We need an edge guide that keeps a 95 mm film from wandering along a ground steel roller 19.94 mm in diameter. One sits at each edge of the film.

The fitter slides it to any place along the roller, fixes it there with one hand tool, and moves it again when the film's width changes. It must not scratch or dent the roller, because the next setting may lie on the same spot. Film slides against its flat side with a few newtons at most, and the guide turns with the roller. The roller's axis is 86 mm above the base, so there is plenty of room around it. Quantity is 120 a year, two on each machine.

A set screw would mark the roller, so the ring itself closes on it. It is turned from 6061, 36 mm across and 10 wide, with a 20 mm bore that slides with 0.06 mm of play. Its side stands 8 mm above the roller, far more than the film's thickness.

A 1.5 mm slit cuts one wall through and runs 2.5 mm into the opposite one. That leaves 5.5 mm of metal there as a hinge, so a small screw can close the ring.

The M3 clamp screw crosses the slit 14 mm from the axis, in the middle of the wall. It has a clearance hole on one side and a thread on the other, and its head sits in a 6 mm wide seat cut in from the rim. Tumbling takes off the burrs before anodising.

CAD program (CadQuery, mm):

```python
"""Collar."""

import cadquery as cq

CLEAR = {2: 2.4, 3: 3.4, 4: 4.5, 5: 5.5, 6: 6.6}
SINK = {3: 6, 4: 7.5, 5: 9.5}
GUIDE_D = 20
COLLAR_D = 36
COLLAR_W = 10
SLIT = 1.5
NOTCH = 2.5
COLLAR_SCREW_R = 14
COLLAR_SEAT = 4


def ring(d, bore, length):
    return cq.Workplane("XY").circle(d / 2).circle(bore / 2).extrude(length)


# the slit runs on into the far wall as a hinge
slit = (
    cq.Workplane("XY", origin=(-GUIDE_D / 2 - NOTCH, 0, 0))
    .box(COLLAR_D, SLIT, COLLAR_W, centered=(False, True, False))
)

# seat of the clamp screw
seat = (
    cq.Workplane("XZ", origin=(COLLAR_D / 2, COLLAR_SEAT, COLLAR_W / 2))
    .slot2D(2 * (COLLAR_D / 2 - COLLAR_SCREW_R) + SINK[3], SINK[3])
    .extrude(-COLLAR_D / 2)
)

screw_axis = cq.Workplane("XZ", origin=(COLLAR_SCREW_R, 0, COLLAR_W / 2))
clearance = screw_axis.circle(CLEAR[3] / 2).extrude(-COLLAR_D / 2)
thread = screw_axis.circle(3 / 2).extrude(COLLAR_D / 2, both=True)

collar = (
    ring(COLLAR_D, GUIDE_D, COLLAR_W)
    .cut(slit)
    .cut(seat)
    .cut(clearance)
    .cut(thread)
)

result = collar
```
